- Small door, flush in a larger cabinet door, that closes a compartment with a control board. Origin: middle of the opening, on the front face; x right, y up.
- Opening: 636 x 1,406 mm, with a floor 24 mm behind the front.
- Seal: foam 14 mm wide and 8 mm thick on this door's back, squeezed to 5.5 mm by a rim of 584 x 1,354 mm whose edge is 7.5 mm behind the front.
- Swing: 100 degrees on two upright 8 mm pins at x = 306, 9 mm behind the front. Each turns in a boss, 14 mm across and 20 mm long, inside the door's top or bottom edge.
- Handle: 20 mm barrel at (-272, 54), with M5 screws 35 and 115 mm below it.
- A separate stiffening box goes on the back.
- Conducting dust and hosing, IP65.
- 120 a year, two in each cabinet.

A flush door on hidden pins has to turn inside its own opening, so the corner beside the pins decides the shape. I fold a tray of 630 x 1,400 mm from 2 mm DC01, which leaves a gap of 3 mm all round.

The opening's edge is 12 mm from the pin's axis. The fold's outer radius of 4 mm keeps the corner within 5√2 + 4 = 11.1 mm of it. A square corner would reach 9√2 = 12.7 mm and jam.

The flanges are 18 mm deep. They cover the bosses, which end 16 mm behind the front, and stay 6 mm off the opening's floor. The 2 mm skin puts the foam's seat 5.5 mm from the rim, as the seal asks.

The sheet is laser cut and folded. The 8.2 mm pivot holes are drilled through the top and bottom flanges only after folding, so errors in the folds don't put them out of line.

The model, in build123d:

```python
"""Inset door."""

import math
from build123d import *

BODY_H = 1800
BASE_H = 75
MID_Z = BASE_H + BODY_H / 2
SHEET, BEND_R = 2, 2
INSET = (630, 1400)
INSET_D = 18
PIVOT_IN = 9
PIVOT_X = INSET[0] / 2 - PIVOT_IN
PIN_BORE = 8.2
INSET_HANDLE = (-272, 1029)
HANDLE_SCREWS = [(0, -35), (0, -115)]
CUT, THROUGH, ORIGIN = Mode.SUBTRACT, 4000, [(0, 0)]


def shifted(spots, by):
    return [(x + by[0], y + by[1]) for x, y in spots]


def ends(span):
    return span if isinstance(span, tuple) else (-span / 2, span / 2)


def slab(size, span, at=ORIGIN, r=0, plane=Plane.XY, mode=Mode.ADD):
    """Extrudes a rectangle, with corners of radius r, at each spot."""
    low, high = ends(span)
    with BuildSketch(plane.offset(low)) as sketch:
        with Locations(*at):
            RectangleRounded(size[0], size[1], r) if r else Rectangle(size[0], size[1])
    extrude(sketch.sketch, high - low, dir=plane.z_dir, mode=mode)


def disc(d, span, at=ORIGIN, plane=Plane.XY, mode=Mode.ADD):
    low, high = ends(span)
    with BuildSketch(plane.offset(low)) as sketch:
        with Locations(*at):
            Circle(d / 2)
    extrude(sketch.sketch, high - low, dir=plane.z_dir, mode=mode)


def holes(d, at=ORIGIN, span=THROUGH, plane=Plane.XY):
    disc(d, span, at, plane, CUT)


def contour(points, plane):
    """A closed outline through (u, v) or (u, v, corner radius)."""
    with BuildSketch(plane) as sketch:
        with BuildLine():
            Polyline(*[p[:2] for p in points], close=True)
        make_face()
        for u, v, r in [p for p in points if len(p) == 3]:
            fillet(sketch.vertices().sort_by_distance((u, v, 0))[0], r)
    return sketch.sketch


def prism(points, span, plane=Plane.XY, mode=Mode.ADD):
    low, high = ends(span)
    extrude(contour(points, plane.offset(low)), high - low, dir=plane.z_dir, mode=mode)


def folded(path, t, r, span, plane=Plane.XY):
    """Sheet of thickness t along a middle line with square bends of inside radius r."""
    ways = [(Vector(*b) - Vector(*a)).normalized() for a, b in zip(path, path[1:])]
    left, right = [], []
    for (u, v), before, after in zip(path, ways[:1] + ways, ways + ways[-1:]):
        turn = round(before.cross(after).Z)
        across = (before + after if turn else before) * (t / 2)
        for side, edge in ((1, left), (-1, right)):
            edge.append((u - side * across.Y, v + side * across.X) + ((r if turn == side else r + t,) if turn else ()))
    prism(left + right[::-1], span, plane)


def pan(size, depth):
    """A tray with its outer face on z = 0 and four flanges to z = depth; the upright flanges lap the level ones."""
    # the corners are welded shut and dressed before coating; they are drawn as folded
    (w, h), way, bend = size, math.copysign(1, depth), SHEET + BEND_R
    for across, along, plane in ((w, h, Plane.XZ), (h, w, Plane.YZ)):
        edge = (across - SHEET) / 2
        folded([(-edge, depth), (-edge, way * SHEET / 2), (edge, way * SHEET / 2), (edge, depth)], SHEET, BEND_R, along - 2 * bend, plane)
    flat = tuple(sorted((way * bend, depth)))
    slab((SHEET, h), flat, [(i * (w - SHEET) / 2, 0) for i in (-1, 1)])
    slab((w - 2 * SHEET - 1, SHEET), flat, [(0, j * (h - SHEET) / 2) for j in (-1, 1)])


def handle_holes(at, door_z):
    at = (at[0], at[1] - door_z)
    holes(20.5, [at])
    holes(5.5, shifted(HANDLE_SCREWS, at))


with BuildPart() as piece:
    pan(INSET, -INSET_D)
    handle_holes(INSET_HANDLE, MID_Z)
    holes(PIN_BORE, [(PIVOT_X, -PIVOT_IN)], plane=Plane.XZ)

result = piece.part
```
